This part closes the back of a toy robot's body and is also the lid of its battery box. Children must not reach the battery without a tool.

Positions are in mm from the floor board's top face, on the centre line; x across, z up.

- It lies on two flat flanges that reach out to x ±27.5, with M2.5 threads at x ±23, z 20 and 39.
- The lid board's underside is at z 45.5.
- The battery box has a mouth 34.6 × 21.4 centred at z 32.5, and bosses for 2.2 mm tapping screws at x ±13, z 17.5. It holds a 30 g pack and comes out with this part.
- Two leads pass at x ±16.5, z 8.5, in split grommets made for a 6 mm hole in a 1.5 mm panel. Their plugs, 7.6 × 2.5, are already fitted.
- 2,000 a year.

Everything that this part meets lies in one plane, so a flat plate does, laser-cut from 5052 with no fold. The grommets want a 1.5 mm panel, and that sets the thickness.

It is 55 wide, the full flat width of the flanges, and 45.1 high, which leaves 0.4 under the lid board.

A 7.6 mm plug can't pass a 6 mm hole. Each grommet hole therefore has a 5 mm slot down to the lower edge: the grommet is opened round its lead and pushed up the slot, and the neck, 1 mm narrower than the hole, keeps it in.

Four 2.7 mm holes take the M2.5 screws. Two 2.4 mm holes take the battery box's screws from outside, so the plate covers the mouth with no separate lid, and both come away together. The pack can be reached only with a screwdriver.

The part in CadQuery (millimetres):

```python
"""Back plate. Closes the body and the cell holder, and draws out with it.

Drawn flat: y runs up from the floor board's top face, z from the plate's outer face inward.
"""

import cadquery as cq

SHEET = 1.5
BEND_R = 1.5  # the least that 5052 bears
FOLD = SHEET + BEND_R  # from an outer face to where its bend ends
M2_5_CLEAR = 2.7
SERVO_UP = 6.8
EAR_T = 2.5
COLLAR_H = 4
SPLINE_H = 3
SPLINE_TOP = SERVO_UP + COLLAR_H + SPLINE_H
HORN_FACE = SPLINE_TOP + 1.2
LEG_TOP = 37
HIP_EAR_Z = LEG_TOP + HORN_FACE
SPACER_H = 1.5
DECK_Z = HIP_EAR_Z - EAR_T - SPACER_H
BODY_W, BODY_H = 61, 45.5
EDGE_GAP = 0.4  # between the plate's upper edge and the lid board
BACK_SCREW_X, BACK_SCREW_Z = 23, (20, 39)
BACK_SCREWS = [(s * BACK_SCREW_X, z) for s in (1, -1) for z in BACK_SCREW_Z]
GROMMET_X, GROMMET_Z, GROMMET_NECK = 16.5, 8.5, 5  # ankle leads
GROMMET_HOLE = 6
HOLDER_Z = DECK_Z + 32.5
LUG_X = 13
LUG_DROP = 15
HOLDER_SCREW_CLEAR = 2.4

edge, rim = BODY_W / 2 - FOLD, BODY_H - EDGE_GAP
outer = GROMMET_X + GROMMET_NECK / 2
mouths = cq.selectors.BoxSelector((-outer - 1, -1, -1), (outer + 1, 1, SHEET + 1))

plate = (
    cq.Workplane("XY")
    .box(2 * edge, rim, SHEET, centered=(True, False, False))
    .edges("|Z")
    .fillet(1.5)
    .pushPoints([(s * GROMMET_X, 0) for s in (1, -1)])
    .rect(GROMMET_NECK, 2 * GROMMET_Z)
    .cutBlind(SHEET)
    .edges("|Z")
    .edges(mouths)
    .fillet(2)
)
plate = (
    plate.pushPoints(BACK_SCREWS)
    .circle(M2_5_CLEAR / 2)
    .cutBlind(SHEET)
    .pushPoints([(s * GROMMET_X, GROMMET_Z) for s in (1, -1)])  # the grommets, clipped round their leads, snap in from below
    .circle(GROMMET_HOLE / 2)
    .cutBlind(SHEET)
    .pushPoints([(s * LUG_X, HOLDER_Z - LUG_DROP - DECK_Z) for s in (1, -1)])
    .circle(HOLDER_SCREW_CLEAR / 2)
    .cutBlind(SHEET)
)

result = plate
```
